- Job: passes the motor's torque to the hollow input shaft of the reducer that swings a heavy robot arm.
- Datum: the input shaft's flange face, z = 0, with z up.
- Input shaft: pilot 139.96 mm from z 0 to 33; flange 184 mm across with six M8 threads, 17 deep, on a 162 mm circle.
- Pinion: 21 teeth, module 2.5, 20°, at 171.25 mm centre distance; its teeth span z −2 to 24.
- Room: 308 mm across. A bearing starts at z 33, and screw heads must stay under it.
- Load: 30 N m at the pinion without end, 75 N m at peak, in both directions. The gear turns at up to 564 rpm.
- Runs in grease, in a closed room.
- 1,000 a year.

Centre distance and pinion settle the teeth: 2 × 171.25 / 2.5 − 21 = 116, with a 290 mm pitch circle and 295 mm over the tips. That leaves 6.5 mm to the wall.

The face is 22 mm wide, so the pinion overlaps it by 2 mm at each end. An M8 head on top reaches z 30, which is 3 mm under the bearing. The peak tooth force is 75 / 0.02625 = 2,860 N, or 52 N per mm² of width times module.

The load reverses at every move, so the teeth are carburised 16MnCr5. The blank is turned and hobbed, and bore and flanks are ground after hardening to take out the distortion. The teeth are thinned by 0.08 mm for backlash.

The 140 mm bore centres the gear on the pilot with 0.04 mm of play. Six 9 mm holes take the screws, which carry 414 N m by friction: 850 N each at the 81 mm radius.

CAD program (CadQuery, mm):

```python
"""J1 centre gear."""

import math
import cadquery as cq

LEAD_IN = 0.4
CLEARANCE = {4: 4.5, 5: 5.5, 6: 6.6, 8: 9, 10: 11, 12: 13.5, 16: 17.5, 20: 24}
BACKLASH = 0.08  # off each gear's teeth
J1_WHEEL = (2.5, 116)  # module, teeth
WHEEL_WIDTH = 22
J1_WHEEL_BORE = 140


def polar(radius, angle):
    return cq.Vector(radius * math.cos(math.radians(angle)), radius * math.sin(math.radians(angle)), 0)


def toothed(module, teeth):
    """The outline of a wheel with 20 degree involute teeth and a gap on +x."""
    pitch, angle = module * teeth / 2, math.radians(20)
    base, root, tip = pitch * math.cos(angle), pitch - 1.25 * module, pitch + module
    low = max(base + 0.01, math.hypot(pitch - module, module / math.tan(angle)))

    def half_gap(radius):
        if radius <= root:
            return 0.2 * module / root
        roll = math.acos(base / radius)
        return (math.pi * module / 2 + BACKLASH) / 2 / pitch + math.tan(roll) - roll - math.tan(angle) + angle

    def point(gap, hand, radius):
        return polar(radius, 360 * gap / teeth + hand * math.degrees(half_gap(radius)))

    edges = []
    for gap in range(teeth):
        for hand in (-1, 1):
            foot, start, middle, top = (point(gap, hand, radius) for radius in (root, low, pitch, tip))
            edges += [
                cq.Edge.makeTangentArc(foot, polar(1, 360 * gap / teeth + hand * 80), start),
                cq.Edge.makeThreePointArc(start, middle, top),
            ]
        edges += [cq.Edge.makeLine(point(gap, -1, root), foot), cq.Edge.makeLine(top, point(gap + 1, -1, tip))]
    return cq.Wire.assembleEdges(edges)


wheel = cq.Workplane("XY").add(toothed(*J1_WHEEL)).toPending().extrude(WHEEL_WIDTH)

wheel = (
    wheel.faces(">Z")
    .workplane(origin=(0, 0, 0))
    .hole(J1_WHEEL_BORE)
    .edges("%CIRCLE")
    .filter(lambda edge: abs(edge.radius() - J1_WHEEL_BORE / 2) < 0.01)
    .chamfer(LEAD_IN)
)

result = (
    wheel.faces(">Z")
    .workplane(origin=(0, 0, 0))
    .polarArray(162 / 2, 0, 360, 6)
    .hole(CLEARANCE[8])
)
```
